- Base for a flash lamp's power supply, 12 kg, built at the bench and put into a cabinet through a 590 mm wide rear opening.
- Datum: cabinet's middle (x) and front face (y), in mm.
- It rests on two bars, 8 above the floor, whose inner edges are at x = ±227. M5 threads: x = ±272, y = 110/410. One bar has a hole, 14 across, at x = -251, y = 372.
- M4 fixings, reached only from above (x; y):
  - capacitor cradle -174/-10; 113/173
  - charger -251/-25; 372
  - heat sink 85/221; 95/205
  - resistors 87/223; 265 and 320
  - relay -42/22; 287
  - shunt 52; 265/345
  - fuses 16; 364/444
  - guard ±220; 50/470
- Circuit board on M3 standoffs: 55/120/185; 365/435.
- M4 earth studs: ±274; 330.
- 150 a year.

This is a tray that must carry 12 kg between two bars and give every unit a thread that works from above. It is 2 mm galvanised steel, laser cut and bent. Nothing is welded to it, so it needs no paint, and the bare zinc gives the earth studs good contact.

It is 570 mm wide, to pass the 590 mm opening, and 460 mm deep.

Front and rear edges are bent up to 14 mm overall. With 120 N in the middle of the 454 mm between the bars, a flat sheet would sag by 3.6 mm (I = 307 mm⁴); the flanges bring that to about 0.4 mm (3,100 mm⁴) along the edges. Between them the sheet, held on four sides, sags by up to 1.9 mm more (0.0116 F a²/D, with a = 454 mm and D = 154,000 N mm), so its middle may drop by 2.3 mm. Nuts and screw ends reach up to 5 mm down, 7.3 mm with the sag, which still clears the floor. The flanges point up because only 8 mm is free below.

Twenty-four 5.4 mm holes take press-in M4 nuts, whose 2 mm bodies fit in that space; the one at x = -251 sits in the bar's hole. At x = 223 the resistors' outer two would be too close to the other bar: 7.9 mm across, they would end 0.05 mm from its edge, while the fixing screws have 0.25 mm of play, so they could land on it and hold the tray up. The resistors' four holes are therefore 2 mm nearer the middle than the brief has them, at x = 85/221, which leaves 2 mm. The power supply's designer is asked to move both resistors with them. Six 4.2 mm holes hold the board's standoffs, two 4 mm holes the earth studs, and four 5.5 mm holes the screws into the bars.

The model, in build123d:

```python
"""Flash chassis."""

from build123d import *

Z = Vector(0, 0, 1)
DOWN = (Align.CENTER, Align.CENTER, Align.MAX)
CUT = Mode.SUBTRACT
T = 1.5
T2 = 2
CLEAR = {3: 3.4, 4: 4.5, 5: 5.5, 6: 6.6, 8: 9}
CLINCH_HOLE = {3: 4.2, 4: 5.4, 5: 6.4, 6: 8.7}
CHASSIS_HALF, CHASSIS_Y, CHASSIS_SCREWS = 285, (30, 490), (544, 300)
CHASSIS_MID = sum(CHASSIS_Y) / 2
BANK_AT = (-92, 88)
CRADLE = (336, 110, 70)
CRADLE_SCREWS = (164, 60)
CHARGER, CHARGER_AT = (210, 130, 80), (-138, 372)
FUSES = (64, 32, 26)
FUSES_AT = (16, 404)
SINK_AT = (153, 150)
SINK_SCREWS = (136, 110)
RESISTOR, BALLAST_AT, DUMP_AT = (120, 40, 26), (153, 265), (153, 320)  # their outer nuts clear the bar by 2 mm
RELAY, RELAY_AT = (48, 36, 44), (-10, 287)
SHUNT, SHUNT_AT = (64, 24, 14), (52, 305)
CHASSIS_STUDS = (548, 330)
REGULATOR_BOARD, REGULATOR_AT = (140, 80), (120, 400)
GUARD_SCREWS = (440, 420)
EAR = 8


def grid(dx, dy, nx=2, ny=2):
    return [Pos((i - (nx - 1) / 2) * dx, (j - (ny - 1) / 2) * dy) for i in range(nx) for j in range(ny)]


def pair(dx):
    return grid(dx, 0, 2, 1)


def on(bases, places):
    """Each of the places, on each of the bases."""
    return [base * place for base in (bases if isinstance(bases, list) else [bases]) for place in places]


def raised(places, by):
    return [place * Pos(0, 0, by) for place in places]


def holes(places, d, depth=T2):
    """Holes that enter at the places, against their z."""
    with Locations(*places):
        Cylinder(d / 2, depth, align=DOWN, mode=CUT)


def folded(points, t=T):
    """The section of a bent sheet. One face follows the points, and the metal lies to their left."""
    line = [Vector(*p) for p in points]
    ways = [(b - a).normalized() for a, b in zip(line, line[1:])]
    left = [Z.cross(way) for way in ways]
    other = [p + (a + b) * (t / (1 + a.dot(b))) for p, a, b in zip(line, left[:1] + left, left + left[-1:])]
    with BuildSketch() as section:
        Polygon(*[(p.X, p.Y) for p in line + other[::-1]], align=None)
        for k in range(1, len(line) - 1):
            radii = (2 * t, t) if ways[k - 1].cross(ways[k]).Z > 0 else (t, 2 * t)
            for corner, radius in zip((line[k], other[k]), radii):
                fillet(section.vertices().sort_by_distance(corner)[0], radius)
    return section.sketch


CHASSIS_FIX = on(Pos(0, CHASSIS_MID, -T2), grid(*CHASSIS_SCREWS))
CRADLE_FIX = on(Pos(0, CRADLE[1] / 2), grid(*CRADLE_SCREWS))
GUARD_FIX = on(Pos(0, CHASSIS_MID), grid(*GUARD_SCREWS))
SHUNT_SEAT, FUSE_SEAT = (Pos(*at) * Rot(0, 0, 90) for at in (SHUNT_AT, FUSES_AT))
CHASSIS_STUD_FIX = on(Pos(0, CHASSIS_STUDS[1]), pair(CHASSIS_STUDS[0]))


def ears(size):
    return pair(size[0] + 2 * EAR)


def board_holes(size):
    return grid((size[0] - 10) / 2, size[1] - 10, 3)


UNIT_FIX = [place for at, size in ((CHARGER_AT, CHARGER), (BALLAST_AT, RESISTOR), (DUMP_AT, RESISTOR), (RELAY_AT, RELAY)) for place in on(Pos(*at), ears(size))]
UNIT_FIX += on(SHUNT_SEAT, ears(SHUNT)) + on(FUSE_SEAT, ears(FUSES))
SINK_FIX = on(Pos(*SINK_AT), grid(*SINK_SCREWS))
CHASSIS_NUTS = on(Pos(*BANK_AT), CRADLE_FIX) + UNIT_FIX + SINK_FIX + GUARD_FIX
REGULATOR_FIX = on(Pos(*REGULATOR_AT), board_holes(REGULATOR_BOARD))

front, rear = CHASSIS_Y
with BuildPart() as chassis:
    extrude(Plane.YZ * folded([(front, 12), (front, -T2), (rear, -T2), (rear, 12)], T2), CHASSIS_HALF, both=True)
    holes(raised(CHASSIS_FIX, T2), CLEAR[5])
    holes(CHASSIS_NUTS, CLINCH_HOLE[4])
    holes(REGULATOR_FIX, CLINCH_HOLE[3])
    holes(CHASSIS_STUD_FIX, 4)

result = chassis.part
```
